The head of a hand-held pipette must turn to any angle on the handle and stay there, at a torque of 40 to 200 N mm, and this part is the pivot. Heights run from its foot, which stands on a ledge in the head: two head shells grip it up to 8.3 mm in a seat 13.7 mm across at the foot, widening 0.02 mm per mm, with a 3 mm peg from front and rear at 4.3 mm; a wave spring of 14.2 × 16.6 mm pushes up at 12.2 mm with 45 N, against the end of the handle's spigot at 13.7 mm, whose bore is 14.2 mm. A nut with 16.9 mm between its thread crests must pass over it, an ejector tube up to 10.5 mm across slides through it, a jammed ejector can pull on it with 60 N, the outside is wiped with ethanol, and 6,000 are made a year.

Friction holds the angle, so the slip faces come first. A flange 16.6 mm across and 1.5 mm thick lies between spring and spigot and slips on both sides at a mean radius of 7.7 mm. At an estimated friction of 0.15 that gives 45 × 7.7 × 2 × 0.15 = 104 N mm, near the middle of the range. Acetal slides well on steel and nylon, and the flange still passes the nut's thread.

If the ejector jams, 60 N acts 0.7 mm from the flange's root, 44 mm round: 60 × 0.7 / 44 / (1.5² / 6) = 2.5 MPa.

Above the flange a pilot 7.5 mm long runs in the spigot with 0.1 mm of play a side and keeps the head from rocking. Below it, the shank is 0.04 mm larger than its seat, so the shells grip it, and two cross holes take the pegs, which carry the torque.

The 10.9 mm bore clears the ejector tube. The injection mould parts at the flange, so both outer ends taper away from it, and side pins form the peg holes.

The part in OpenSCAD (millimetres):

```openscad
// Neck. Stands on the shells' ledge, clamped and pegged; its flange turns inside the nut and its pilot in the spigot

$fn = 96;

DRAFT = 0.6;
SLOPE = tan(DRAFT);
RIB = 1.5;
YOKE_Y = 59.5;
YOKE_H = 5;
NUT_Y = 75;
NUT_LIP = 1.5;
NECK_D = 14;
NECK_BORE = 10.9;
NECK_FLANGE_D = 16.6;
NECK_FLANGE = 1.5;
NECK_PILOT = 7.5;
LEDGE_Y = YOKE_Y + YOKE_H + 0.3;
NECK_Y = LEDGE_Y + RIB;
PEG_D = 3;
PEG_Y = 70.6;
WAVE_H = 2;
FLANGE_Y = NUT_Y + NUT_LIP + WAVE_H;
SPIGOT_Y = FLANGE_Y + NECK_FLANGE;

r = NECK_D / 2;
flange = FLANGE_Y - NECK_Y;
face = SPIGOT_Y - NECK_Y;
top = face + NECK_PILOT;

difference() {
    rotate_extrude()
        polygon([
            [NECK_BORE / 2, 0],
            [r - flange * SLOPE, 0],
            [r, flange],
            [NECK_FLANGE_D / 2, flange],
            [NECK_FLANGE_D / 2, face],
            [r, face],
            [r - NECK_PILOT * SLOPE, top - 0.5],
            [r - 0.4, top],
            [NECK_BORE / 2 + top * SLOPE, top]
        ]);

    translate([0, 0, PEG_Y - NECK_Y])
        rotate([90, 0, 0])
            cylinder(r = PEG_D / 2 + 0.03, h = 2 * NECK_D, center = true);
}
```
